A bed tug reaches under the bed with a leg on its left. Datum in mm: x forward from the tug's rear, y left from its middle, z up from the floor.
1. Joins a front wall at x 298, and behind it a body side that ends at z 112, back to x 46.
2. A separate wall at y 425 to 430 carries one end of the wheel's axle (x 762, z 50); this leg carries the other, at y 475 to 480. A cover of radius 62 wraps the wheel.
3. A carriage runs between y 265 and 425. It has a tongue on each side, 24 high and 230 long at z 89, its middle from x 290 to 440: one slides in the leg's inner side, the other in the wall at y 425 to 430. The second one's screws (x 315 and 505 when the tongue's middle is at x 410) are fitted from outside, through the leg's outer side.
4. The carriage's mechanism rises through y 291 to 399 from x 350 on, y 278 to 412 from x 436 on, and y 265 to 425 from x 479 on.
5. An actuator behind the wheel pulls 2,000 N, held from above at x 712, y 455.
6. A bumper takes M5 at x 79, 341, 571 and 710, z 99.
7. Load: 1,230 N at x 530 to 680; the rear support is at x 148.
8. Height under 150. 60 a year.

The leg has to guide a carriage, house an actuator and span from body to wheel, all under 150 mm. One inverted channel of 5 mm S355, laser-cut and folded, does this at 129 mm high. Its outer wall runs the full length to a nose of radius 62.

With the load at x 530, the bending is 1,230 × 382 × 232 / 614 = 178 N m. The outer wall alone, 96 × 5, would carry that at 23 MPa, so the roof can be opened for the mechanism.

The inner wall runs only from x 160 to 570. Its slot is 24.4 high and goes on 3 mm past each end of the travel, so the slot never stops the carriage. Two 19 mm holes in the outer wall let the guide's screws through. A boss of 32 mm radius surrounds the axle below the sill at z 33. The axle's seat is reamed after welding, in line with the neighbouring wall's, because welding moves both.

The model, in CadQuery:

```python
"""Left leg."""

import cadquery as cq

SIDES = (-1, 1)  # right, left
CLEAR = {3: 3.4, 4: 4.5, 5: 5.5, 6: 6.6, 8: 9, 10: 11}
SILL = 33
SIDE = 480
FRONT = 298
PLATE, PLATE_R, LEG_TOP, LEG_X, LEG_SEAM = 5, 5, 129, 46, 112
LANE, LANE_HALF, GUIDE_START, GUIDE_END = 345, 80, 160, 570  # the carriage's middle, half the room between its walls, and their ends
OPENING_X, OPENING_HALF, ROOF_END, ROOF_NOTCH = 350, 54, 479, (436, 67)
WHEEL_X = 762
WHEEL_D = 100
NOSE_R = 62
BOSS_R = 32
AXLE_END = 9.5
NOTCH, CORNER_NOTCH = (404, 18, 17), 6  # the notch in the outer wall's lower edge: x, its width of 16 plus 2, its height of 18 less 1; and the size of the one at the foot of the seam with the body side
STRIP_Z = 99
STRIP_SCREWS = (79, 341, 571, 710)
TRAVEL, TRAVEL_SPARE = (-120, 30), 3  # the actuator's limit switches end the travel; the guide slots run on past both ends
CARRIAGE_HALF = 70
SLIDER_X = 410
SLIDER_Z = 89
SLIDER_L = 230
SLIDER_H = 24
SLIDER_PITCH = 190
SLIDER_T, SLIDER_HOLE, SLIDER_PLAY = LANE_HALF + PLATE - CARRIAGE_HALF, 15, 0.4
SLIDER_SLEEVE = (SLIDER_HOLE - 0.2, SLIDER_T + 0.2, 18, 1.5, 8)  # journal, its length, flange, its thickness, screw
SLIDER_SCREWS = [(SLIDER_X + s * SLIDER_PITCH / 2, SLIDER_Z) for s in SIDES]
TRAVEL_Y = 455
ANCHOR_SCREW_X = 712


def nose(rear, axle):
    """Side view of a leg's wall, from the given rear points round the wheel."""
    top = WHEEL_D / 2 + NOSE_R
    return (
        cq.Workplane("XZ")
        .polyline(rear + [(WHEEL_X - 1, top), (WHEEL_X + NOSE_R, top), (WHEEL_X + NOSE_R, SILL)])
        .close()
        .extrude(-SIDE)
        .edges("|Y").edges(">X").edges(">Z")
        .fillet(NOSE_R)
        .pushPoints([(WHEEL_X, WHEEL_D / 2)])
        .circle(BOSS_R)
        .extrude(-SIDE)
        .pushPoints([(WHEEL_X, WHEEL_D / 2)])
        .circle(axle / 2)
        .cutBlind(-SIDE)
    )


def guide_slot():
    """The slot in the inner wall. The separate wall at y 425 to 430 has one like it; the two are welded in line on a bar that passes through both."""
    length = SLIDER_L + 2 * TRAVEL_SPARE + TRAVEL[1] - TRAVEL[0]
    return (
        cq.Workplane("XZ")
        .pushPoints([(SLIDER_X + sum(TRAVEL) / 2, SLIDER_Z)])
        .rect(length, SLIDER_H + SLIDER_PLAY)
        .extrude(-LANE)
        .edges("|Y")
        .fillet(3)
    )


def leg():
    inner = LANE - LANE_HALF - PLATE
    bend = PLATE_R + PLATE

    # bent sheet
    part = (
        cq.Workplane("YZ", origin=(LEG_X, 0, 0))
        .moveTo(inner, SILL)
        .lineTo(inner, LEG_TOP - bend)
        .tangentArcPoint((bend, bend))
        .lineTo(SIDE - bend, LEG_TOP)
        .tangentArcPoint((bend, -bend))
        .lineTo(SIDE, 0)
        .lineTo(SIDE - PLATE, 0)
        .lineTo(SIDE - PLATE, LEG_TOP - bend)
        .tangentArcPoint((-PLATE_R, PLATE_R))
        .lineTo(inner + bend, LEG_TOP - PLATE)
        .tangentArcPoint((-PLATE_R, -PLATE_R))
        .lineTo(inner + PLATE, SILL)
        .close()
        .extrude(WHEEL_X + NOSE_R - LEG_X)
    )
    foot = [(LEG_X + CORNER_NOTCH, SILL), (LEG_X + CORNER_NOTCH, SILL + CORNER_NOTCH), (LEG_X, SILL + CORNER_NOTCH)]
    part = part.intersect(nose([*foot, (LEG_X, LEG_SEAM), (FRONT, LEG_SEAM), (FRONT, LEG_TOP), (WHEEL_X - 1, LEG_TOP)], AXLE_END))

    # ends of the inner wall and the roof
    part = part.cut(cq.Workplane("XY").box(GUIDE_START, LANE, LEG_TOP, centered=False))
    front_end = (
        cq.Workplane("XZ")
        .polyline([
            (ROOF_END, LEG_TOP), (ROOF_END, LEG_SEAM), (GUIDE_END, LEG_SEAM), (GUIDE_END, SILL),
            (GUIDE_END - 20, SILL), (GUIDE_END - 20, 0), (900, 0), (900, LEG_TOP),
        ])
        .close()
        .extrude(-(LANE + LANE_HALF))
        .edges("|Y").edges(cq.selectors.NearestToPointSelector((GUIDE_END, 0, LEG_SEAM)))
        .fillet(12)
        .edges("|Y").edges(cq.selectors.NearestToPointSelector((GUIDE_END, 0, SILL)))
        .fillet(15)
    )
    part = part.cut(front_end).cut(guide_slot())

    # roof
    roof = cq.Workplane("XY", origin=(0, 0, LEG_TOP))
    opening = (
        roof.pushPoints([((OPENING_X + ROOF_END) / 2, LANE)])
        .rect(ROOF_END - OPENING_X, 2 * OPENING_HALF)
        .extrude(-PLATE)
        .edges("|Z and <X")
        .fillet(6)
    )
    # the carriage's mechanism opens here when it is drawn in
    notch = (
        cq.Workplane("XY", origin=(0, 0, LEG_TOP))
        .pushPoints([((ROOF_NOTCH[0] + ROOF_END + 10) / 2, LANE)])
        .rect(ROOF_END + 10 - ROOF_NOTCH[0], 2 * ROOF_NOTCH[1])
        .extrude(-PLATE)
        .edges("|Z")
        .fillet(5)
    )
    part = (
        part.cut(opening)
        .cut(notch)
        .copyWorkplane(cq.Workplane("XY", origin=(0, 0, LEG_TOP)))
        .pushPoints([(ANCHOR_SCREW_X, TRAVEL_Y)])
        .circle(CLEAR[8] / 2)
        .cutBlind(-PLATE)
    )

    # outer wall
    return (
        part.copyWorkplane(cq.Workplane("XZ", origin=(0, SIDE, 0)))
        .pushPoints([(NOTCH[0], SILL)])
        .slot2D(2 * NOTCH[2] + 2, NOTCH[1] - 2, 90)
        .cutBlind(PLATE)
        .pushPoints([(x, STRIP_Z) for x in STRIP_SCREWS])
        .circle(5 / 2)
        .cutBlind(PLATE)
        .pushPoints(SLIDER_SCREWS)  # for the sliders' sleeves and screws, behind the rubbing strip
        .circle((SLIDER_SLEEVE[2] + 1) / 2)
        .cutBlind(PLATE)
    )


result = leg()
```
